Customers bolt their grippers to this part, at the very end of a robot arm. Its outer face must follow ISO 9409-1-50-4-M6: a Ø63 h8 pilot at least 6 mm high, a Ø31.5 H7 recess, four M6 threads on Ø50, and a Ø6 H7 hole on the same circle at 0°.

The datum is the end face of the tool body, Ø88 outside and Ø64 in the bore. The tool face must lie 14.5 mm in front of it. The body has ten M4 threads on Ø76, every 30° except at 0° and 180°, and an O-ring inside that circle at Ø67 to Ø69.

A circuit board hangs behind this part on 3 mm spacers, at three points on a Ø42 circle at 60°, 180° and 300°, with Ø2.7 holes. Keep coolant away from it.

The load is 12 kg, with moments up to 70 Nm. 1,000 a year.

The standard fixes the front, so my work is the plate behind it. I make it Ø88 and 8 mm thick, with the pilot 6.5 mm high on top: together the 14.5 mm asked for. A 2 mm spigot, Ø63.96, centres it in the body.

Ten M4 screws clamp it. A twist of 70 Nm puts 70 / (0.038 × 10) = 184 N on each. The heads are sunk 4.5 mm, so they lie 0.5 mm below the plate, clear of a gripper that overhangs the pilot. That leaves 3.5 mm under each head.

No hole goes through inside the O-ring. The M6 threads are 9 mm deep and their drill points stop 4 mm short of the back. The board hangs on three blind M2.5 threads from behind.

The pilot, recess and spigot must run true to each other. I turn them from 6061-T6 bar, then drill, ream and tap, and anodise with the fits masked.

The part in build123d (millimetres):

```python
"""Tool flange. ISO 9409-1-50-4-M6: Ø63 h8 pilot over 6 high, Ø31.5 H7 recess, four M6 and a Ø6 H7 hole on Ø50.

z points toward the gripper. The end face of the tool body, the datum, lies at z = 37, and the tool face at z = 51.5.
"""

import math
from types import SimpleNamespace
from build123d import *

TOOL_LENGTH = 108.5
SEAM_GAP = 0.5  # between a housing's end and the port that its output turns
LEAD = 0.5
SPIGOT_SLIP = 0.04
PRESS = 0.02
CIRCLE = 12  # screws in each circle of a gear
HEAD_PLAY = 0.4
RIM_LIP = 0.8
LIP_SUNK = 0.4
SEAM_REBATE = (2, 1.15)
CAM_PILOT = 3
BEARING_WIDTH = 7
BEARING_SHOULDER = 1.5
STATOR_TOP = 15
CAN_TOP = 26
WEB_FOOT = 5.1
WEB_TOP = 10
MOUNT_HEIGHT = 16.5
POST_LAND = 4
BEARING_LIP = (1.2, 0.8)  # under the bearing of the cable tube: width and thickness
RING_THICK = 4
TRACK_WIDTH = 5
TUBE_STEP = 0.5
STUD, BOARD_THICK = 6, 1.6
MAIN_PLUG, WRIST_PLUG, TOOL_PLUG, LARGE_MOTOR_PLUG, MEDIUM_MOTOR_PLUG, SMALL_MOTOR_PLUG = (SimpleNamespace(pitch=p, rows=n, high=h, amps=a) for p, n, h, a in (
    (4.2, 5, 19.5, 13), (2.5, 5, 14, 8), (2.5, 3, 14, 8), (5.7, 4, 25, 23), (4.2, 4, 19.5, 13), (2.5, 4, 14, 8)))
METRIC = {d: SimpleNamespace(pitch=p, head=h, key=k, clear=c, sunk=s) for d, p, h, k, c, s in (
    (2.5, 0.45, 4.5, 2, 2.9, 5), (3, 0.5, 5.5, 2.5, 3.4, 6), (4, 0.7, 7, 3, 4.5, 7.5), (5, 0.8, 8.5, 4, 5.5, 9.5), (6, 1, 10, 5, 6.6, 11))}
LOW_HEAD = {4: SimpleNamespace(high=2.8, key=2.5), 5: SimpleNamespace(high=3.5, key=3)}  # DIN 7984


class Size(SimpleNamespace):
    """A joint size. Its frame: z along the axis from output to cap, x out of the side port, the origin where they cross."""

    __hash__ = object.__hash__

    def __init__(self, **sizes):
        super().__init__(**sizes)
        self.end = SEAM_GAP - self.out
        self.slope = math.tan(math.radians(self.slant))
        self.seam_top = self.seam + self.slope * self.r
        self.rim_r = self.r - self.band
        self.lip_r = self.r - LIP_SUNK
        self.rim = RIM_LIP + self.band_width
        self.rim_screw_at = RIM_LIP + self.band_width / 2
        self.rim_bore = METRIC[self.rim_screw[0]].head + HEAD_PLAY
        self.rim_seat = LOW_HEAD[self.rim_screw[0]].high + self.head_sunk
        self.seam_ring = self.spigot - 2 * SEAM_REBATE[0]
        self.flange_face = -self.out - self.depth
        self.gear_face = 3 - self.out
        self.tube_foot = self.gear_face - 7
        self.tube_seat = self.tube[0] - TUBE_STEP
        self.flange_hole = self.tube[1] - 1
        self.ring_face = self.gear_face + self.spline_width
        self.hat_face = self.ring_face + self.ring_width
        self.shield_face = self.hat_face + self.hat_thick
        self.can_face = self.shield_face + self.plate
        self.shoulder = self.can_face + self.plate
        self.cam_face = self.gear_face + 3
        self.shaft_face = self.cam_face + self.cam_width - CAM_PILOT
        self.seal_track = self.front[0] + 2 * BEARING_SHOULDER
        self.front_bearing_at = self.shield_face + 2
        self.rotor_face = self.front_bearing_at + BEARING_WIDTH
        self.stator_face = self.rotor_face + 2
        self.core_top = STATOR_TOP - self.end_turn
        self.leads_floor = self.stator_d / 2 - 3.5
        self.brake_top = CAN_TOP + self.brake_height
        self.motor_ring_at = self.brake_top + 0.5
        self.shaft_end = self.motor_ring_at + RING_THICK
        self.motor_track_r = (self.track_d - TRACK_WIDTH) / 2
        self.web_foot = self.brake_top + WEB_FOOT
        self.tube_bearing_at = self.web_foot + BEARING_LIP[1]
        self.web_top = self.brake_top + WEB_TOP
        self.output_ring_at = self.web_top + 0.3
        self.output_track_r = (self.output_track_d - TRACK_WIDTH) / 2
        self.tube_top = self.web_top + RING_THICK
        self.channel = round(self.pillar_r / math.sqrt(2) - POST_LAND)
        self.board_at = self.brake_top + MOUNT_HEIGHT
        self.board_top = self.board_at + BOARD_THICK
        self.boss_foot = self.board_top + self.long_standoff
        self.cap_seat = self.boss_foot + 2.5


SMALL = Size(
    name="Small", r=44, belly=45.5, taper=1.3, out=57, port=68, seam=40, slant=25, top=92, crown=3.5, top_half=40, panel_half=31,
    band_width=7.6, band=1,  # the band covers the heads of the rim screws
    wall=4, blend_wall=None, spigot=76, link_slip=0.08, depth=10, rim_screw=(4, 8), rim_screws=12, head_sunk=0.2, seam_dowel=(4, 8), ledge=8, opening=68, tab_width=2.8,
    gear=17, ratio=100, gear_d=80, spline_d=60, flex_d=44, spline_width=12, ring_width=16, hat_thick=2.5, cam_width=8, outer_circle=74, inner_circle=54,
    gear_screw=(3, 30), output_screw=(3, 25), cam_screw=(2.5, 8), cam_circle=26, brake_screw=(3, 30), plate=2.5, spline_ring=46, brim_ring=65,
    stator_d=60, stator_bore=37, end_turn=5, can_d=66, leads_slot=10, front=(25, 37, "6805"), rear=(20, 32, "6804"), seal_d=34,
    spring_thick=0.6, spring_waves=3, preload=165, plug_way=0,
    shaft_head=33, rotor_seat=23, brake_seat=18, ring_seat=16, shaft_bore=13.5, tube=(12, 9), tube_seal=18, tube_bearing=(15, 21, "6702"), output_seal=70,
    brake_d=58, brake_height=17, brake_r=24.5, track_d=38, output_track_d=30, pillar_r=28.5, long_standoff=22, heat_pad=(26, 13), board_r=36, board_flat=31, board_hole=12,
    plugs=dict(port=(WRIST_PLUG, (22.5, 6.5)), tube=(WRIST_PLUG, (-17.5, 0)), motor=(SMALL_MOTOR_PLUG, (20.5, -7.5))), riser=34.5, wire=2, motor_wire=1.8,
    rated=42, peak=70, motor="200 W, 0.55 Nm at 4 A rated, 1 Nm peak", brake_nm=0.6, brake_watts=7,
    grams=dict(flexspline=70, spline=105, outer=230, inner=150, cam=60, stator=180, winding=105, rotor=85, brake=180, disc=4, hub=11))
PILOT_D, PILOT_HIGH, RECESS_D, RECESS_DEEP, TOOL_CIRCLE, TOOL_THREAD, TOOL_DOWEL = 63, 6.5, 31.5, 8, 50, 6, 6
TOOL_PLATE, PLATE_CIRCLE, PLATE_SCREW = 8, 76, (4, 12)
PLATE_ANGLES = [a for a in range(0, 360, 30) if a % 180]
TOOL_BODY = TOOL_LENGTH - SMALL.out - PILOT_HIGH - TOOL_PLATE
TOOL_ROOM = 64
PLATE_SPIGOT = 2
TOOL_PILLAR_R = 21
TOOL_PILLAR_ANGLES = (60, 180, 300)
DOWN = (Align.CENTER, Align.CENTER, Align.MAX)


def polar(r, angle, z=0):
    return Vector(r * math.cos(math.radians(angle)), r * math.sin(math.radians(angle)), z)


def spots(r, angles, z=0):
    return [Pos(polar(r, a, z)) for a in angles]


def circle_angles(count=CIRCLE, start=0):
    return [start + k * 360 / count for k in range(count)]


def chamfered(corners):
    """An outline of (radius, height) corners; a third number breaks that corner."""
    points = []
    for before, corner, after in zip([corners[-1], *corners], corners, [*corners[1:], corners[0]]):
        here = Vector(corner[:2])
        ends = [here + (Vector(other[:2]) - here).normalized() * corner[2] for other in (before, after)] if len(corner) > 2 else [here]
        points += [(p.X, p.Y) for p in ends]
    return points


def turned(corners):
    """The solid of revolution about Z of such an outline."""
    with BuildPart(mode=Mode.PRIVATE) as part:
        with BuildSketch(Plane.XZ):
            with BuildLine():
                Polyline(chamfered(corners), close=True)
            make_face()
        revolve(axis=Axis.Z)
    return part.part


def drill_depth(d, thread):
    return thread + 2 * METRIC[d].pitch


def tapped(d, thread):
    """A blind tapped hole, down from the origin, with the drill's run-out and point."""
    r, deep = (d - METRIC[d].pitch) / 2, drill_depth(d, thread)
    return turned([(0, 0.5), (d / 2, 0.5), (d / 2, -thread), (r, -thread), (r, -deep), (0, -deep - 0.6 * r)])


def sunk(d, seat, length):
    """A counterbored screw hole, down from the origin."""
    m = METRIC[d]
    return turned([(0, 0), (m.sunk / 2, 0), (m.sunk / 2, -seat), (m.clear / 2, -seat), (m.clear / 2, -length), (0, -length)])


def upside_down(places):
    return [place * Rot(180, 0, 0) for place in places]


PLATE_TOP = TOOL_BODY + TOOL_PLATE
TOOL_FACE = PLATE_TOP + PILOT_HIGH
PLATE_SEAT = PLATE_SCREW[0] + 0.5
TOOL_HOLES, TOOL_THREAD_DEEP, TOOL_DOWEL_DEEP = circle_angles(4, 45), 9, 7


def tool_flange_outline():
    back, spigot, pilot, recess = TOOL_BODY - PLATE_SPIGOT, (TOOL_ROOM - SPIGOT_SLIP) / 2, (PILOT_D - PRESS) / 2, RECESS_D / 2
    return [(0, back), (spigot, back, LEAD), (spigot, TOOL_BODY), (SMALL.r, TOOL_BODY, 0.2), (SMALL.r, PLATE_TOP, LEAD), (pilot, PLATE_TOP),
            (pilot, TOOL_FACE, LEAD), (recess, TOOL_FACE, LEAD), (recess, TOOL_FACE - RECESS_DEEP), (0, TOOL_FACE - RECESS_DEEP)]


with BuildPart() as part:
    add(turned(tool_flange_outline()))
    with Locations(spots(PLATE_CIRCLE / 2, PLATE_ANGLES, PLATE_TOP)):
        add(sunk(PLATE_SCREW[0], PLATE_SEAT, TOOL_PLATE), mode=Mode.SUBTRACT)
    with Locations(spots(TOOL_CIRCLE / 2, TOOL_HOLES, TOOL_FACE)):
        add(tapped(TOOL_THREAD, TOOL_THREAD_DEEP), mode=Mode.SUBTRACT)
    with Locations(spots(TOOL_CIRCLE / 2, [0], TOOL_FACE)):
        Cylinder(TOOL_DOWEL / 2, TOOL_DOWEL_DEEP, align=DOWN, mode=Mode.SUBTRACT)
    with Locations(upside_down(spots(TOOL_PILLAR_R, TOOL_PILLAR_ANGLES, TOOL_BODY - PLATE_SPIGOT))):
        add(tapped(2.5, STUD + 0.5), mode=Mode.SUBTRACT)

result = part.part
```
